Each rotor of a toy quadcopter turns on a small shaft that joins its gear, below, to the propeller's sleeve, above. Heights are from the gear's lower face.
- Plastic gear: its hub ends at 6 mm.
- Bronze bushes, 1.54 mm bore: from 6.15 to 8.65 mm and from 19 to 21.5 mm. The shaft is passed up through both with the gear already on it.
- Plastic sleeve: starts at 21.65 mm and is pressed on last. A screw from above reaches down to 27.4 mm inside it.
- Both plastic parts must neither slip nor creep off.
- Torque up to 7.3 mN m, lift 0.45 N, 5,350 rpm.
- Outdoor use, with damp grass possible.
- The year's need is 400,000.

Plastic on a smooth pin would slip in time, so both ends need a knurl. A knurl on the full 1.5 mm would stand proud of the bushes' bore and couldn't pass. So the upper end is reduced to 1.35 mm over 4 mm; knurled there, the crests rise to 1.45 mm and clear the 1.54 mm bore. The lower end matches it.

The piece is stainless steel 304 wire, which stands damp grass. It is cut to about 24.35 mm, and both ends are reduced and pointed in one blow, which lengthens it to 26 mm, with no turning at this volume. The length leaves 1.4 mm under the propeller's screw.

Between the ends the full 1.5 mm runs from 4.2 to 21.8 mm, so it covers both bushes with 0.04 mm of play. Torsion is small: 16 x 7.3 / (π x 1.35³) = 15 MPa. The two ends are alike, so it can't be fitted upside down.

CAD program (FreeCAD, mm):

```python
"""Rotor shaft. Both lands are knurled, for the gear and the sleeve."""

import FreeCAD as App
import Part
from FreeCAD import Vector

SHAFT_D, SHAFT_L, SHAFT_POINT = 1.5, 26, 0.2
LAND_D = 1.35
LAND_L = 4


def shaft_profile():
    """From the axis round one end, a reduced land and the journal to the other end, which is the same."""
    end = [(0, 0), (LAND_D / 2 - SHAFT_POINT, 0), (LAND_D / 2, SHAFT_POINT), (LAND_D / 2, LAND_L), (SHAFT_D / 2, LAND_L + SHAFT_POINT)]
    return end + [(r, SHAFT_L - z) for r, z in end[::-1]]


points = [Vector(r, 0, z) for r, z in shaft_profile()]
profile = Part.Face(Part.makePolygon(points + points[:1]))
shaft = profile.revolve(Vector(0, 0, 0), Vector(0, 0, 1), 360)

result = shaft
Part.show(result)
```
